This part holds the outer ring of a motor's front bearing against a shoulder in the end shield. Distances run from the bearing's exposed face, into the motor.

- Bearing: 80 mm outside; outer ring's face free from 67.2 to 78 mm diameter; nothing may touch its seal
- Bearing seat: 80 mm bore, continuing 2 mm past the bearing to the hub's end face
- Hub: four M5 threads on a 116 mm circle, at 45° to the horizontal, 9.5 mm deep in aluminium
- Shaft through the middle: 48 mm, turning at 3,000 rpm
- Thrust: 500 N away from the shoulder
- The ring must be clamped whatever the tolerances
- Room: 150 mm diameter, 25 mm long including fasteners
- Up to 110 °C
- 400 a year

To clamp the bearing every time, the retainer must touch it before it touches the hub. A nose 2.4 mm long reaches through the 2 mm recess, so the flange stands 0.4 mm off the hub.

The nose is 79.9 mm outside, an easy fit in the seat, and 70 mm inside, so it presses only on the outer ring and stays clear of seal and shaft.

The screws' preload bends the flange far more than the thrust does. The nose only rests on the bearing, so the whole ring dishes, and the stress is highest round its bore. The nose then bears at the edge of the bearing's flat face, 39 mm from the axis and 19 mm inside the screws. Four M5 at about 6 kN would give 6 × 24,000 × 19 / (2π × 8² × 35 × ln(65/35)) = 314 MPa in an 8 mm flange. C45 of this size yields near 275 MPa, so that is too much. The screws must be tightened to only 3 N m, for about 3 kN each. That halves the stress to 157 MPa, with room for the effect of the screw holes and the nose, which the sum leaves out, and the 12 kN in all is still 24 times the thrust. The piece is round, so it is turned, then drilled with four 5.5 mm holes. A 130 mm outside leaves over 4 mm of metal beyond them.

CAD program (FreeCAD, mm):

```python
"""Bearing retainer."""

import FreeCAD as App
import Part
from FreeCAD import Vector
from math import cos, radians, sin

DIAGONALS = (45, 135, 225, 315)
LEAD_IN = 0.5
CLEARANCE = {3: 3.4, 4: 4.5, 5: 5.5, 8: 9}
FRONT_BEARING, FRONT_BEARING_AT = (40, 80, 18), 14  # 6208: bore, outside, width
FRONT_INSERT_L = 20
FRONT_HUB_END = FRONT_BEARING_AT + FRONT_INSERT_L
RETAINER_AT = FRONT_BEARING_AT + FRONT_BEARING[2]
RETAINER_D, RETAINER_BORE, RETAINER_T, RETAINER_RELIEF = 130, 70, 8, 0.1
RETAINER_GAP = 0.4  # it stands off the hub, so that it always clamps the outer ring
RETAINER_NOSE = FRONT_HUB_END - RETAINER_AT + RETAINER_GAP
RETAINER_CIRCLE = 116
RETAINER_THREAD = 5


def polar(r, angle):
    return r * cos(radians(angle)), r * sin(radians(angle))


def circle_of(d, angles=DIAGONALS):
    return [polar(d / 2, a) for a in angles]


def half_section(points):
    """The half section of a round piece, from (radius, z) corners."""
    corners = [Vector(r, 0, z) for r, z in points]
    return Part.Face(Part.makePolygon(corners + corners[:1]))


RETAINER_NOSE_D = FRONT_BEARING[1] - RETAINER_RELIEF
RETAINER_L = RETAINER_NOSE + RETAINER_T


def make_retainer():
    bore, nose, r, c = RETAINER_BORE / 2, RETAINER_NOSE_D / 2, RETAINER_D / 2, LEAD_IN
    section = half_section([(bore + c, 0), (nose - c, 0), (nose, c), (nose, RETAINER_NOSE), (r - c, RETAINER_NOSE), (r, RETAINER_NOSE + c), (r, RETAINER_L - c), (r - c, RETAINER_L),
                            (bore + c, RETAINER_L), (bore, RETAINER_L - c), (bore, c)])
    retainer = section.revolve(Vector(0, 0, 0), Vector(0, 0, 1), 360)
    holes = [Part.makeCylinder(CLEARANCE[RETAINER_THREAD] / 2, RETAINER_L + 2, Vector(x, y, -1))
             for x, y in circle_of(RETAINER_CIRCLE)]
    return retainer.cut(holes)


result = make_retainer()
Part.show(result)
```
